On a robot arm's turning body, cables rise into an open tub beside the base motor. Design the cover that shuts it against spatter and lets one bundle out to the motors.

Datum: the motor's axis at the tub's flat rim; x forward, z up.
- Opening: x −212 to −104 for y −150 to 138, and a trough at y −248 to −150. Cover the trough only to x = 0, as a conduit leaves beyond.
- M5 threads: (−163, 144), (−218, ±45), (−112, −252), (−70, −254), (−98, −110).
- Keep clear of the motor's plate, radius 85, and of a 36 mm lifting boss at (−68, −158).
- The bundle leaves at (−72, 105), 27 mm up, heading 54° from x toward y. Its slit grommet takes a 24 mm hole in a 5 mm wall, and has a tongue for an 18 mm slot.
- The bundle is already plugged in at both ends when the cover goes on.

Yearly need: 800.

A flat lid can't do this alone, because the bundle leaves 27 mm above the rim. The cover needs a raised hood, and at 800 a year a sand casting in A356 gives plate and hood in one piece. A core forms the inside.

The plate is 5 mm thick and follows the opening's edge. Its inner edge stands at x = −92, clear of the motor's plate, and a notch goes round the lifting boss. Six 5.5 mm holes take the screws.

The notch leaves a gap of 5 to 6 mm round the boss, open to the trough below, and spatter would fall in there. So a silicone sponge strip, 8 mm thick, 5 high and 90 long, is glued along the notch's edge, where the boss squeezes it. It runs from the trough's edge at y = −150 round the boss and back to y = −150; any further, it would be pinched against the deck.

The boss's M12 thread also runs through to the trough. The turret's designer is asked for an M12 x 12 set screw, which closes it whenever no eyebolt is fitted.

The hood is 104 mm long, 46 wide and 50 high, with 5 mm walls and a round top. It points along the bundle's 54°. A 24 mm bore runs through both ends; a plug closes the rear one.

From the front bore an 18 mm slot runs down to the underside. Without it the cover couldn't be lowered over a bundle that is plugged in at both ends. The grommet's tongue then fills the slot. Only the underside is faced.

The model, in CadQuery:

```python
"""Tub cover. The origin is on the motor's axis at the floor, 283 mm below the tub's rim."""

import math
import cadquery as cq

CLEARANCE = {5: 5.5}
TUB_TOP = 283
TUB_LID = [(-42, 100, 10), (-80, 128, 10), (-112, 124, 20), (-164, 153, 14), (-224, 79, 100), (-224, -74, 100), (-116, -259, 8), (0, -259, 6), (0, -146, 6), (-45, -146, 6), (-45, -181, 22), (-92, -181, 22), (-92, 31, 20)]  # a sponge strip, glued along the notch's edge, fills the gap round the lifting boss
HOOD_FROM, HOOD_LENGTH, HOOD_TURN, HOOD_WIDTH, HOOD_TOP, HOOD_WALL, TUB_LID_T = (-133, 21), 104, 54, 46, 333, 5, 5
GROMMET_D = 24
HOOD_SLOT = 18
HOOD_SLOT_ENDS = (-10, 26)
LID_SPOTS = [(-163, 144), (-218, 45), (-218, -45), (-112, -252), (-70, -254), (-98, -110)]


def outline(sketch, corners):
    """Draws a closed outline through (u, v) or (u, v, radius)."""
    points = [cq.Vector(*c[:2]) for c in corners]
    for k, corner in enumerate(corners):
        come = (points[k] - points[k - 1]).normalized()
        go = (points[(k + 1) % len(points)] - points[k]).normalized()
        half = math.atan2(come.cross(go).z, come.dot(go)) / 2
        radius = corner[2] if len(corner) > 2 else 0
        reach = radius * abs(math.tan(half))
        start, end = points[k] - come * reach, points[k] + go * reach
        sketch = sketch.lineTo(start.x, start.y) if k else sketch.moveTo(start.x, start.y)
        if radius:
            middle = points[k] + (go - come).normalized() * (radius / math.cos(half) - radius)
            sketch = sketch.threePointArc((middle.x, middle.y), (end.x, end.y))
    return sketch.close()


def on_hood(body):
    """Moves a body from the hood's own frame, x along the hood, to its place on the lid."""
    return body.rotate((0, 0, 0), (0, 0, 1), HOOD_TURN).translate((*HOOD_FROM, 0))


HOOD_AXIS_Z = HOOD_TOP - HOOD_WIDTH / 2


def hood_shape(wall):
    """The round-topped cable hood, or the room inside it."""
    half, foot = HOOD_WIDTH / 2 - wall, TUB_TOP - 2 if wall else TUB_TOP + 1
    hood = outline(
        cq.Workplane("YZ", origin=(-5, 0, 0)),
        [(-half - 1, foot), (half + 1, foot), (half - 1, HOOD_TOP - wall, half - 1), (1 - half, HOOD_TOP - wall, half - 1)],
    ).extrude(HOOD_LENGTH + 10)
    ends = (
        cq.Workplane("XY", origin=(HOOD_LENGTH / 2, 0, foot))
        .rect(HOOD_LENGTH - 2 * wall + 2, 80)
        .extrude(HOOD_TOP + 1 - foot, taper=2)
    )
    return on_hood(hood.intersect(ends))


def tub_cover_casting():
    return (
        outline(cq.Workplane("XY", origin=(0, 0, TUB_TOP - 2)), TUB_LID)
        .extrude(TUB_LID_T + 2, taper=2)
        .faces(">Z")
        .edges()
        .fillet(1.5)
        .union(hood_shape(0))
        .cut(hood_shape(HOOD_WALL))
    )


# the machined underside
below = cq.Workplane("XY", origin=(0, 0, TUB_TOP)).rect(1000, 1000).extrude(-10)

grommet = cq.Workplane("YZ", origin=(-5, 0, HOOD_AXIS_Z)).circle(GROMMET_D / 2).extrude(HOOD_LENGTH + 10)
slot = (
    cq.Workplane("XY", origin=(HOOD_LENGTH + sum(HOOD_SLOT_ENDS) / 2, 0, TUB_TOP))
    .slot2D(HOOD_SLOT_ENDS[1] - HOOD_SLOT_ENDS[0] + HOOD_SLOT, HOOD_SLOT)
    .extrude(HOOD_AXIS_Z - TUB_TOP)
)

cover = tub_cover_casting().cut(below).cut(on_hood(grommet)).cut(on_hood(slot))

screw_holes = (
    cq.Workplane("XY", origin=(0, 0, TUB_TOP - 0.5))
    .pushPoints(LID_SPOTS)
    .circle(CLEARANCE[5] / 2)
    .extrude(TUB_LID_T + 1)
)

result = cover.cut(screw_holes)
```
